One rib of a drone's wing, 84 mm outboard of the wing joint. It keeps the two skins in shape and steadies two tubes. Two per aircraft, 200 a year.

Datum: the leading edge at this station, y aft along the 326 mm chord, z up from the chord plane of the wing's root, which here lies 0.3 mm under that edge. The outside lies up to 20 mm above and 16 mm below. The skins are 0.8 mm, with 0.15 mm for adhesive. A strip fills the leading edge back to y 9.

The spar crosses at y 76, swept 24.7 degrees: an upright web 3 mm thick, already in place and open above its mid-height at this rib, between caps 10 wide and 1 thick on each skin. Tubes run straight across at z 0: 18 mm at y 96 and 6 mm at y 229. Each skin carries a 2 mm stiffening sheet from y 84 to 286. Cables with 8 by 3 mm plugs pass near y 185.

At 16 g, as the parachute opens, this strip of wing weighs on the rib with about 15 N. At touchdown the wing stops at 41 g, and the strip weighs about 38 N.

With 38 N to carry at most, this rib is about position, not strength. I cut it by laser from 2 mm birch plywood, which places every slot and hole in one pass.

It starts just behind the nose strip and ends 20 mm before the trailing edge, where the wing gets too thin for it. Its edge lies 0.95 mm under the outside.

A slot from below, 4.4 mm wide and up to mid-height, lets it drop over the spar web. The slot is wider than the 3 mm web because the web crosses at an angle. For the same reason the notches for the 10 mm caps are 12.1 mm wide. Behind the spar the edge is set back for the stiffening sheets.

The tube holes have 0.2 mm play for adhesive. Two long windows between the tubes save weight, and the rear one passes the cables with their plugs.

CAD program (CadQuery, mm):

```python
"""Wing rib A, drawn flat: x runs aft from its front end, 9.7 mm behind the leading edge, y is up from the root's chord plane, and the thickness lies to both sides of z = 0.

The lines and functions below use the aircraft's axes: x along the left wing, y aft, z up. There the leading edge at this rib lies at y 255.6.
"""

import math
import cadquery as cq

UP, DOWN = 1, -1
STATIONS = (0.02, 0.08, 0.18, 0.32, 0.5, 0.7, 0.87)
ROOT_HEIGHTS = {UP: (7.5, 15, 20.5, 22, 19.5, 13.5, 7), DOWN: (6.5, 12, 16.5, 18.5, 17, 12, 6)}  # heights above and depths below the chord plane at STATIONS of the chord
ROOT_X = 222
WING_LINES = [(ROOT_X, 213, 0, 578, 0, 1), (492, 350, 1, 591, 2, 0.66), (1078, 648, 6, 794, 15, 0.4)]
KINK_X = WING_LINES[1][0]
SKIN = 0.8
SEAM = 0.08  # half of the bond line between two skins
GLUE = 0.15  # bond line between a skin and what lies in it
UNDER = SKIN + GLUE  # depth at which frames and ledges begin
PLY, THICK_PLY = 2, 3
SLIP = 0.2  # play of a bonded tube or tab in a cut hole
SPAR_Y = 352
SPAR_TUBE = (18, 16.1)
PIN_Y = 485
PIN_TUBE = (6, 4)
SPAR_LINE = ((228.5, 296), (1059.8, 678))
CAP = (10, 1)
WING_RIB_X, RIB_FLANGE = 306, 3.5
NOSE_LAP = 9
CORE, CORE_GAPS, CORE_FLANGE = 2, (2, 5), 2.5  # faced foam in each wing skin behind the spar; gaps to the cap and to the middle of the rear web
HINGE_ENDS = ((494, 556), (1053, 747))
HINGE_DEPTH = 1.05
HINGE_STRIP = (13, 0.5)
LEAD_SLOT = (10, 5)


def curve(knots, values):
    """The cubic spline through values, as a function, with free ends."""
    n, h = len(knots) - 1, [b - a for a, b in zip(knots, knots[1:])]
    rate = [(b - a) / d for a, b, d in zip(values, values[1:], h)]
    rows = [[0, 2, 1, 3 * rate[0]]]
    rows += [[h[i], 2 * (h[i - 1] + h[i]), h[i - 1], 3 * (h[i] * rate[i - 1] + h[i - 1] * rate[i])] for i in range(1, n)]
    rows += [[1, 2, 0, 3 * rate[-1]]]
    for above, row in zip(rows, rows[1:]):
        f = row[0] / above[1]
        row[1], row[3] = row[1] - f * above[2], row[3] - f * above[3]
    slope = [0] * (n + 2)
    for i in range(n, -1, -1):
        slope[i] = (rows[i][3] - rows[i][2] * slope[i + 1]) / rows[i][1]

    def value(at):
        i = min(max(sum(k <= at for k in knots) - 1, 0), n - 1)
        t = (at - knots[i]) / h[i]
        return values[i] + h[i] * t * (slope[i] + t * (3 * rate[i] - 2 * slope[i] - slope[i + 1] + t * (slope[i] + slope[i + 1] - 2 * rate[i])))

    return value


def steps(a, b, count):
    return [a + (b - a) * k / count for k in range(count + 1)]


def aerofoil(x, side):
    """Leading edge, trailing edge (y, z each) and half thickness over the root of the chord fraction, at x."""
    a, b = WING_LINES[:2] if x <= KINK_X else WING_LINES[1:]
    *edges, size = (u + (v - u) * (x - a[0]) / (b[0] - a[0]) for u, v in zip(a[1:], b[1:]))
    heights = [size * h for h in ROOT_HEIGHTS[side]]
    return *edges, curve([0, *map(math.sqrt, STATIONS), 1], [SEAM, *heights, SEAM + SKIN])


def surface(x, t, side):
    """The outside at x, where t runs from 0 at the leading edge to 1 at the trailing edge."""
    y0, z0, y1, z1, half = aerofoil(x, side)
    return cq.Vector(x, y0 + (y1 - y0) * t * t, z0 + (z1 - z0) * t * t + side * half(t))


def inward(x, t, side, depth):
    """The point that lies depth under the outside."""
    span, chord = surface(x + 0.01, t, side) - surface(x - 0.01, t, side), surface(x, t + 1e-4, side) - surface(x, t - 1e-4, side)
    return surface(x, t, side) - span.cross(chord).normalized() * (side * depth)


def height(x, y, side=UP, depth=0.0):
    """z of the outside over (x, y), or of the surface that lies depth under it."""
    u, v = x, y
    for _ in range(6 if depth else 1):
        y0, _, y1, _, _ = aerofoil(u, side)
        point = inward(u, math.sqrt(max(v - y0, 0) / (y1 - y0)), side, depth)
        u, v = u + x - point.x, v + y - point.y
    return point.z


def mid_height(x, y):
    return (height(x, y, UP) + height(x, y, DOWN)) / 2


HINGE_A, HINGE_B = (cq.Vector(x, y, height(x, y) - HINGE_DEPTH) for x, y in HINGE_ENDS)
HINGE_WAY = (HINGE_B - HINGE_A).normalized()
SPAR_WAY = (cq.Vector(SPAR_LINE[1]) - cq.Vector(SPAR_LINE[0])).normalized()
REAR_WEB_AHEAD = HINGE_STRIP[0] / 2 + PLY / 2 + 0.5


def spar_y(x):
    (x0, y0), (x1, y1) = SPAR_LINE
    return y0 + (y1 - y0) * (x - x0) / (x1 - x0)


def hinge_y(x, ahead=0.0):
    return HINGE_A.y + (x - HINGE_A.x) * HINGE_WAY.y / HINGE_WAY.x - ahead / HINGE_WAY.x


def between_skins(x, y0, y1, thickness, depth=UNDER):
    """The outline of an upright plate at x that runs aft from y0 to y1, depth under both skins."""
    marks = [(y1 - y0) * (1 - math.cos(k)) / 2 for k in steps(0, math.pi, 24)]
    level = lambda u, side: side * min(side * height(x + w, y0 + u, side, depth) for w in (-thickness / 2, thickness / 2))
    top, bottom = ([(u, level(u, side)) for u in marks] for side in (UP, DOWN))
    knots = list(range(len(marks)))
    return (
        cq.Workplane("XY")
        .spline(bottom, parameters=knots)
        .lineTo(*top[-1])
        .spline(top[::-1], parameters=knots)
        .close()
    )


def rib_line(x):
    """From the nose strip to near the trailing edge."""
    return surface(x + PLY / 2, 0, UP).y + NOSE_LAP + SLIP, surface(x, 1, UP).y - 20


RIB_TUBES = [(SPAR_Y, SPAR_TUBE[0]), (PIN_Y, PIN_TUBE[0])]  # y and diameter


def rib_windows(x):
    """y, length and height of the windows between spar and tubes. The leads pass through them with their plugs."""
    room = lambda y: height(x, y, UP, UNDER) - height(x, y, DOWN, UNDER) - 2 * (RIB_FLANGE if y < spar_y(x) else CORE + GLUE + CORE_FLANGE)
    y0, y1 = rib_line(x)
    deep = [y for y in range(round(y0) + 6, round(y1) - 8) if room(y) > LEAD_SLOT[1] + 1]
    ends = [deep[0], *(y + s * (d / 2 + 6) for y, d in sorted([(spar_y(x), CAP[0]), *RIB_TUBES]) for s in (-1, 1)), deep[-1]]
    windows = []
    for a, b in zip(ends[::2], ends[1::2]):
        marks = steps(a - 3, b + 3, math.ceil((b - a) / 60)) if b - a > 15 else []
        windows += [((u + v) / 2, round(v - u - 6), math.floor(min(room(u + 5), room(v - 5), v - u - 8))) for u, v in zip(marks, marks[1:])]
    return windows


def lap(own, other, way):
    """Width of the slot in a plate of thickness own for another that crosses it; way is the swept one's direction."""
    return (other + own * way.y) / way.x + SLIP


x = WING_RIB_X
line, thickness, spar = rib_line(x), PLY, spar_y(x)
notch = lap(thickness, CAP[0], SPAR_WAY)
half = thickness / 2

# The upper half of the plate; on the plane flat, x is the aircraft's y
part = between_skins(x, *line, thickness).extrude(half)
flat = cq.Workplane("XY", origin=(-line[0], 0, 0))

# Room for the foam cores behind the spar
front, rear = spar + notch / 2, hinge_y(KINK_X, REAR_WEB_AHEAD + CORE_GAPS[1]) + 2 * SLIP
inside = (
    between_skins(x, front - 1, rear + 1, thickness, UNDER + CORE + GLUE)
    .extrude(half)
    .translate((front - 1 - line[0], 0, 0))
)
part = part.cut(flat.moveTo((front + rear) / 2, 0).rect(rear - front, 80).extrude(half).cut(inside))

# Slot for the spar web, open below
slot_top = mid_height(x, spar) + SLIP / 2
part = part.cut(flat.moveTo(spar, slot_top - 20).rect(lap(thickness, THICK_PLY, SPAR_WAY), 40).extrude(half))

# Notches for the spar caps
for side in (UP, DOWN):
    floor = min(side * height(x, spar + s * notch / 2, side, UNDER + CAP[1] + SLIP) for s in (-1, 1))
    part = part.cut(flat.moveTo(spar, side * (floor + 5)).rect(notch, 10).extrude(half))

for y, d in RIB_TUBES:
    part = part.cut(flat.moveTo(y, 0).circle((d + SLIP) / 2).extrude(half))

for y, length, high in rib_windows(x):
    part = part.cut(flat.moveTo(y, mid_height(x, y)).slot2D(length, high).extrude(half))

result = part.mirror("XY", union=True)
```
